A field vehicle carries its motor drivers in an open-fronted metal box on each leg. The box needs a removable front.

- Box: 136 x 276 mm outside, with an inturned flat rim.
- Four M4 threaded standoffs rise 2 mm above that rim, at ±54 and ±124 mm from the box's middle.
- A foam frame, 20 mm wide and 3 mm thick, seals between rim and front. It must be squeezed evenly to 2 mm.
- The front faces rain and brushing crop; the box is to reach IP54.
- Service staff open it in the field with one hex key.
- A motor passes 7.5 mm above the box, and a cable socket on the box's top wall ends 12 mm behind the rim.
- Eight a year.

A flat lid would seal, but rain and wet leaves would reach the foam's edge directly. I fold a shallow pan instead, from 2 mm 5052 sheet, which bends well and needs no tooling for eight a year.

The pan is 144 x 284 mm outside. That leaves 2 mm of play round the box, enough for a welded box and paint on both parts, and 3.5 mm below the motor. Its skirt is 14 mm deep; less the sheet and the 2 mm gap, it overlaps the box by 10 mm, stays 2 mm clear of the socket and sheds water past the seal.

The four standoffs stop the cover at the right gap, so the foam cannot be crushed by overtightening. The cover needs only plain 4.5 mm holes over them. The skirt's corners stay open, because they lie outside the seal. Powder coating finishes it.

The model, in build123d:

```python
"""Leg cover.

x runs across the box and y up it, both from its middle. z runs forward from the box's back: the rim lies at 106, the cover's face at 110.
"""

from collections import namedtuple
from build123d import *

UP = (0, 0, 1)
DOWN = (0, 0, -1)
SIDES = (-1, 1)
STAND = (Align.CENTER, Align.CENTER, Align.MIN)
HANG = (Align.CENTER, Align.CENTER, Align.MAX)
PITCH = {3: 0.5, 4: 0.7, 5: 0.8, 6: 1, 8: 1.25, 10: 1.5, 12: 1.75, 16: 1.5}  # M16 is fine
TAP_DRILL = {3: 2.5, 4: 3.3, 5: 4.2, 6: 5, 8: 6.8, 10: 8.5, 12: 10.2, 16: 14.5}
CLEAR = {3: 3.4, 4: 4.5, 5: 5.5, 6: 6.6, 8: 9, 10: 11}
GLAND_PLAY = 0.3
Bore = namedtuple("Bore", "at into d depth kind sink")


def drilled(spots, into, d, depth, sink=0):
    return [Bore(at, into, d, depth, "drilled", sink) for at in spots]


def drill_depth(hole):
    """A blind thread is drilled three pitches deeper than it is tapped."""
    return hole.depth + 3 * PITCH[hole.d] if hole.kind == "blind" else hole.depth


def corners(x, y):
    return [(a * x, b * y) for b in SIDES for a in SIDES]


def at_height(spots, z):
    return [(x, y, z) for x, y in spots]


LEG_BOTTOM = 645
LEG_TOP = 925
BLOCK_H = 40  # bearing blocks
BLOCK_Z = (725, LEG_TOP - BLOCK_H / 2)  # their middles
LEG_W = 136
LEG_H = LEG_TOP - LEG_BOTTOM
BOX_SCREW_X = 38
SHEET, BEND_R, CORNER_PLAY = 2, 2, 0.5
SKIRT = 14
COVER_PLAY = 2
COVER_SCREW_IN = 14
Case = namedtuple("Case", "w h d mounts board_at board studs ports vent back posts", defaults=[None, (), ()])
DRIVER_AT = [(-29, 8), (29, 8)]
DRIVER_STUDS = 50
GLAND_X, LEG_GLANDS_Z, LEG_SOCKET_Z = 44, (24, 52), 81  # glands of the encoder and the steering motor, and the supply's socket
LEG_SOCKET_D = 20
HUB_GLAND = (46, -100)
LEG_CASE = Case(
    LEG_W, LEG_H - 2 * SHEET, 110, [(s * BOX_SCREW_X, z - LEG_BOTTOM - LEG_H / 2) for z in BLOCK_Z for s in SIDES], (-11, -85), (90, 60),
    [(x, y + s * DRIVER_STUDS) for x, y in DRIVER_AT for s in SIDES],
    [*[(1, GLAND_X, z, 16 + GLAND_PLAY) for z in LEG_GLANDS_Z], (1, GLAND_X, LEG_SOCKET_Z, LEG_SOCKET_D + GLAND_PLAY)], (-112, 22, 12), [HUB_GLAND])


def facing(at, way, along=None):
    """A place whose z points that way, and whose x lies along the other."""
    return Plane(at, x_dir=along, z_dir=way).location


def drill(holes):
    for hole in holes:
        with Locations(facing(hole.at, hole.into)):
            Cylinder(hole.d / 2, hole.depth, align=STAND, mode=Mode.SUBTRACT)
            if hole.kind == "blind":
                Cylinder(TAP_DRILL[hole.d] / 2, drill_depth(hole), align=STAND, mode=Mode.SUBTRACT)
            if hole.sink:
                Cone(hole.sink / 2, hole.d / 2, (hole.sink - hole.d) / 2, align=STAND, mode=Mode.SUBTRACT)


def flange(at, out, width, rise, t=SHEET, r=BEND_R, way=UP):
    """A right-angled bend and its flange. "at" lies where the outer faces of base and flange would meet."""
    with BuildSketch(Plane(at, x_dir=out, z_dir=Vector(out).cross(Vector(way)))) as section:
        with Locations((-r - t, r + t)):
            Circle(r + t)
            Circle(r, mode=Mode.SUBTRACT)
            Rectangle(r + t, r + t, align=(Align.MIN, Align.MAX), mode=Mode.INTERSECT)
        with Locations((0, r + t)):
            Rectangle(t, rise - r - t, align=(Align.MAX, Align.MIN))
    extrude(section.sketch, amount=width / 2, both=True)


def pan(w, d, h, top=0):
    """A folded tray, open below, with relieved corners."""
    bend = BEND_R + SHEET
    with Locations((0, 0, top)):
        Box(w - 2 * bend, d - 2 * bend, SHEET, align=HANG)
    for s in SIDES:
        flange((0, s * d / 2, top), (0, s, 0), w - 2 * (bend + CORNER_PLAY), h, way=DOWN)
        flange((s * w / 2, 0, top), (s, 0, 0), d - 2 * (bend + CORNER_PLAY), h, way=DOWN)
    with Locations(*at_height(corners(w / 2 - bend, d / 2 - bend), top)):
        Box(2 * CORNER_PLAY, 2 * CORNER_PLAY, SHEET, align=HANG, mode=Mode.SUBTRACT)


def cover_screws(case):
    return corners(case.w / 2 - COVER_SCREW_IN, case.h / 2 - COVER_SCREW_IN)


case = LEG_CASE

over = 2 * (COVER_PLAY + SHEET)
with BuildPart() as cover:
    pan(case.w + over, case.h + over, SKIRT, case.d)
    drill(drilled(at_height(cover_screws(case), case.d), DOWN, CLEAR[4], SHEET))

result = cover.part
```
